Toothed belts run along both outer sides of a robot's wrist fork and have to be shut in against spatter, dust and fingers. The same cover should fit either side.

Datum: the wrist axis on the fork's flat side face; x towards the tool, y up, z outward; mm. This is the right side; the left one is the same, turned half a turn about x, so y points down there.
- Two pulleys, 41 across, sit at (0, 0) and (−306, 51). They stand up to 15 off the face. The second moves 2 either way to tension the belt.
- M5 threads, 12 deep, are at (−372, 50), (−213, 34) and (−62, 10).
- The side face reaches from x = −394 to 50. It is 100 high round the wrist axis and reaches from y = −6 to 86 at the rear.
- The fork swings close to fixtures, so the cover should be low and have no edges that catch.
- It comes off whenever a belt is replaced.
- Two per robot, 800 a year.

A closed, rounded shell with screw columns inside is a natural moulding, and 800 a year of one shape makes a simple tool reasonable. I choose ABS for its toughness. Near the arc, spatter marks on it are still to be tested.

The cover is 21 mm high with a 2.5 mm wall, so 3.5 mm stays free above the pulleys. The outline follows the fork's side 2 mm inside its edge, and the outer rim has a 7 mm radius so that it slides off a fixture. The walls have 2° of draft, and the part pulls straight out with no slides.

The three bosses, 10 mm across at the foot, reach from the fork's face up to the top. Screws therefore press on a solid column and don't dent the skin. Two of them stand between the belt's runs, about 9 mm clear of the teeth.

The part in build123d (millimetres):

```python
"""Belt cover."""

import math
from build123d import *

COVER_CORNERS = [(-392, -4, 42), (-250, -6, 300), (-115, -14, 150), (-35, -48, 100), (48, -48, 47), (48, 48, 47), (-110, 50, 250), (-250, 84, 200), (-392, 84, 42)]  # x, y, radius
COVER_HIGH = 21
COVER_WALL = 2.5
COVER_EDGE = 7
COVER_BOSS = 10
COVER_SCREWS = [(-372, 50), (-213, 34), (-62, 10)]


def plan(corners):
    """A face through corners (x, y) or (x, y, radius)."""
    with BuildSketch() as sketch:
        area = sum(a[0] * b[1] - a[1] * b[0] for a, b in zip(corners, [*corners[1:], corners[0]]))
        Polygon(*[c[:2] for c in (corners if area > 0 else corners[::-1])], align=None)
        for x, y, radius in (c for c in corners if len(c) == 3):
            fillet(sketch.vertices().sort_by_distance((x, y, 0))[0], radius)
    return sketch.face()


def turned(profile, at=Plane.XY):
    """A profile of (radius, height) revolved about a plane's normal."""
    return Solid.revolve(Plane.XZ * plan(profile), 360, Axis.Z).transform_shape(at.reverse_transform)


def cover_outline(grow):
    return Face(plan(COVER_CORNERS).outer_wire().offset_2d(grow)) if grow else plan(COVER_CORNERS)


def cover_shell(wall):
    """The belt cover's outside, or with a wall the room in it."""
    high, low, slope = COVER_HIGH - wall, -bool(wall), math.tan(math.radians(2))
    shell = Solid.make_loft([(Pos(0, 0, z) * cover_outline(-wall - slope * z - 0.1)).outer_wire() for z in (low, high)], True)
    return shell.fillet(COVER_EDGE - wall, shell.edges().group_by(Axis.Z)[-1])


def cover_bosses():
    return [Pos(point) * turned([(0, 0), (COVER_BOSS / 2, 0), (COVER_BOSS / 2 + 0.35, COVER_HIGH - 1), (0, COVER_HIGH - 1)]) for point in COVER_SCREWS]


def cover_holes():
    return [Pos(point) * turned([(0, 0), (2.75, 0), (3.1, COVER_HIGH), (0, COVER_HIGH)]) for point in COVER_SCREWS]


with BuildPart() as cover:
    add(cover_shell(0))
    add(cover_shell(COVER_WALL), mode=Mode.SUBTRACT)
    add(cover_bosses())
    add(cover_holes(), mode=Mode.SUBTRACT)

result = cover.part
```
